- Folding leg for one end of a grill rack; 100,000 a year.
- Datum: the axis of a 2.5 mm hinge wire; x outward, z up, y = 0 at mid-width. The wire is already welded to the rails, so nothing can be threaded onto it.
- Two more 2.5 mm wires run parallel at x = 15 and 25, z = 0.
- 4 mm rails run along x at y = 0 and ±123, z = −2.95, ending at x = 27.
- The ground is at z = −179.25. The leg must not rock on flat stone.
- Worst ground load: 11.3 N upward at one side.
- It stays open under load and when the rack is lifted, yet a hand can free it.
- It folds inward against the middle rail, then reaching at most 6 mm above and 28 mm below the datum.
- Soot, grease, rain, 400 °C.

One 3.5 mm wire of annealed and skin-passed 304 does it all, bent to a U on a wire former. The eyes are formed open, hooked on, then pressed shut to 3 mm inside. The 0.5 mm of play tolerates soot, and the 0.2 mm gap at the tail cannot release the hinge wire.

From each eye a straight arm meets the wire at x = 15, its stop. The knee turns down under the next wire, 0.4 mm clear. A 13° splay puts the feet 65 mm out, so load presses the leg onto its stop. There the arm sees 11.3 × 50.5 / 4.21 = 136 MPa, against a yield of 350 cold and some 180 at 400 °C, where 304 keeps about half.

For lifting, the U is sprung between the outer rails, and a lug pinched up from each arm snaps over them. It stands 1.1 mm proud and bears 30° above the rail's centre. The program draws the leg as fitted. Formed to that shape it would have no spring, and the catch would let the leg drop when the rack is lifted. So the arms are formed 12 mm further out on each side, which presses each lug on its rail with 3 N. The two lugs then hold the leg up with 2 × 3 × tan 30° = 3.5 N at x = 20, or 70 N·mm about the hinge wire, against 24 from the leg's own 52 g. At the feet the spring costs 3 × 180 / 4.21 = 128 MPa, below the yield even at 400 °C. The 12 mm comes from 4° more arch at each end of the foot bar as formed, not from wider corners at the feet: the spring bows the bar down by over 2 mm, and with only 1 mm of arch to start from it would rock on its middle.

The foot bar arches nearly 6 mm as formed and still about 3 mm when sprung in, where the program draws 1 mm, so only its ends touch the stone.

The part in FreeCAD (millimetres):

```python
"""Leg, as sprung in between the outer rails. The origin lies on the pivot wire's axis, and +x points away from the grate."""

from math import asin, cos, degrees, radians, sin, tan
import FreeCAD as App
import Part
from FreeCAD import Vector

HEIGHT = 180  # of the cooking face
WIRE_D = 2  # cross wires of the cooking face
END_D = 2.5  # three end wires at each end; going outward: the pivot, the stop and the border
RAIL_D = 4
LEG_D = 3.5
DEBURR = 0.2  # on cut ends
PITCH = 10
PIVOT_GAP = 15  # on each side of a pivot wire, room for the eyes
RAIL_Y = 123
SET_DOWN = 0.3  # the electrodes press each wire into the hot rail
SEAT_Z = HEIGHT - WIRE_D  # the underside of all wires
RAIL_Z = SEAT_Z + SET_DOWN - RAIL_D / 2
END_Z = SEAT_Z + END_D / 2
EYE_PLAY = 0.5  # the press closes each eye on its pivot wire, down to a die stop
EYE_R = (END_D + EYE_PLAY + LEG_D) / 2
EYE_WRAP = 199  # degrees; the gap left at the tail is far less than the pivot wire
TAIL = 8.5
ARM = 25  # from the eye to the corner of the knee, which turns down clear of the border wire
ARM_GAP = 0.05  # to the edge rail; the arm is gauged parallel to it within 0.5 degrees
BEND_R = 4  # knees and feet
SPLAY = 13  # degrees past the vertical, so that weight holds the leg open
BAR_ARCH = 1  # degrees that the foot bar rises from each foot, so that it cannot rock
# Not drawn, as the leg is shown fitted: 8 degrees more arch as formed, half of it at each foot,
# sets each arm 12 mm out, for 3 N at each lug
TOUCH = (END_D + LEG_D) / 2  # between the axes of an end wire and a leg that meet
ARM_DROP = TOUCH + EYE_PLAY  # under the pivot wire, on which the eye hangs
ARM_RISE = asin(EYE_PLAY / PIVOT_GAP)  # the straight arm meets the stop wire
ARM_Y = RAIL_Y - (RAIL_D + LEG_D) / 2 - ARM_GAP
ARM_PLANE = App.Placement(Vector(0, ARM_Y, 0), App.Rotation(Vector(0, -1, 0), degrees(ARM_RISE)))
EYE = ARM_PLANE.multVec(Vector(0, 0, -ARM_DROP))
KNEE = ARM_PLANE.multVec(Vector(ARM, 0, -ARM_DROP))
FOOT_Z = LEG_D / 2 - END_Z - BEND_R * tan(radians(BAR_ARCH))  # the corner of the foot's bend
FOOT = Vector(KNEE.x + (KNEE.z - FOOT_Z) * tan(radians(SPLAY)), KNEE.y, FOOT_Z)
ARCH_RISE = (KNEE - FOOT).normalize() * tan(radians(BAR_ARCH))  # for each mm along the bar
BAR_START = FOOT + (Vector(0, -1, 0) + ARCH_RISE) * (3 * BEND_R)
CROWN = Vector(BAR_START.x, 0, BAR_START.z) + ARCH_RISE * (BAR_START.y / 2)
LUG_AT = PIVOT_GAP + PITCH / 2  # along the arm, between the stop wire and the border wire
LUG_R = 2
LUG_T = 2  # its rim is fully round, and leads it in and out
LUG_ANGLE = 30  # degrees above the rail's centre at which it bears, with the leg on its stop
PINCH_R = 2  # the dies leave a dent on each side of the lug, whose metal fills it
PINCH_DEPTH = LEG_D / 2
LUG_ROOT = ARM_PLANE.multVec(Vector(LUG_AT, 0, -ARM_DROP))  # on the arm's axis
LUG_BEARING = Vector(
    0, -cos(radians(LUG_ANGLE)), sin(radians(LUG_ANGLE))
) * ((RAIL_D + LUG_T) / 2)
LUG_REACH = Vector(LUG_ROOT.x, RAIL_Y, RAIL_Z - END_Z) + LUG_BEARING - LUG_ROOT  # to the rim's core
LUG_RISE = degrees(LUG_REACH.getAngle(Vector(0, 1, 0)))
LUG_PLACES = [App.Placement(Vector(LUG_ROOT.x, y, LUG_ROOT.z), App.Rotation(Vector(1, 0, 0), angle))
              for y, angle in ((ARM_Y, LUG_RISE), (-ARM_Y, 180 - LUG_RISE))]


def bend(before, corner, after):
    """Start, middle and end of the bend at a corner."""
    back = (before - corner).normalize()
    ahead = (after - corner).normalize()
    half = back.getAngle(ahead) / 2
    inward = (back + ahead).normalize()
    setback = BEND_R / tan(half)
    return (
        corner + back * setback,
        corner + inward * (BEND_R / sin(half) - BEND_R),
        corner + ahead * setback,
    )


def leg_path(wrap):
    """Tail, eye, arm and upright on each side, joined by the foot bar."""
    tail = TAIL + EYE_R * radians(EYE_WRAP - wrap)  # an open eye has the same length of wire
    turn = radians(wrap)
    tip, eye_start, eye_middle = [
        ARM_PLANE.multVec(Vector(x, 0, EYE_R - ARM_DROP + z))
        for x, z in (
            (-EYE_R * sin(turn) - tail * cos(turn), -EYE_R * cos(turn) + tail * sin(turn)),
            (-EYE_R * sin(turn), -EYE_R * cos(turn)),
            (-EYE_R * sin(turn / 2), -EYE_R * cos(turn / 2)),
        )
    ]
    knee = bend(EYE, KNEE, FOOT)
    foot = bend(KNEE, FOOT, BAR_START)
    side = [
        curve.toShape()
        for curve in (
            Part.LineSegment(tip, eye_start),
            Part.Arc(eye_start, eye_middle, EYE),
            Part.LineSegment(EYE, knee[0]),
            Part.Arc(*knee),
            Part.LineSegment(knee[2], foot[0]),
            Part.Arc(*foot),
            Part.LineSegment(foot[2], BAR_START),
        )
    ]
    bar = Part.Arc(
        BAR_START, CROWN, Vector(BAR_START.x, -BAR_START.y, BAR_START.z)
    ).toShape()
    other_side = [edge.mirror(Vector(0, 0, 0), Vector(0, 1, 0)) for edge in reversed(side)]
    return Part.Wire(side + [bar] + other_side)


def bent_wire(wrap):
    """A leg's wire, with its eyes bent to the given angle."""
    path = leg_path(wrap)
    tail = path.Edges[0]
    start = tail.FirstParameter
    section = Part.makeCircle(LEG_D / 2, tail.valueAt(start), tail.tangentAt(start))
    wire = path.makePipeShell([Part.Wire([section])], True, False, 0)
    cut_edges = [
        edge
        for face in wire.Faces
        if isinstance(face.Surface, Part.Plane)
        for edge in face.Edges
    ]
    return wire.makeChamfer(DEBURR, cut_edges)


lug_y = LUG_REACH.Length + LUG_T / 2 - LUG_R
lug_flats = Part.makePolygon([
    Vector(LUG_R - LUG_T / 2, lug_y, LUG_T / 2),
    Vector(0, lug_y, LUG_T / 2),
    Vector(0, lug_y, -LUG_T / 2),
    Vector(LUG_R - LUG_T / 2, lug_y, -LUG_T / 2),
])
lug_rim = Part.Arc(
    Vector(LUG_R - LUG_T / 2, lug_y, -LUG_T / 2),
    Vector(LUG_R, lug_y, 0),
    Vector(LUG_R - LUG_T / 2, lug_y, LUG_T / 2),
).toShape()
lug = Part.Face(Part.Wire(lug_flats.Edges + [lug_rim])).revolve(
    Vector(0, lug_y, 0), Vector(0, 0, 1), 360
)
pinch = Part.makeCylinder(
    PINCH_R, LEG_D, Vector(0, LEG_D / 2 - PINCH_DEPTH + PINCH_R, -LEG_D / 2)
)

leg = bent_wire(EYE_WRAP)
for place in LUG_PLACES:
    pinch.Placement = place
    lug.Placement = place
    leg = leg.cut(pinch).fuse(lug)

result = leg
Part.show(result)
```
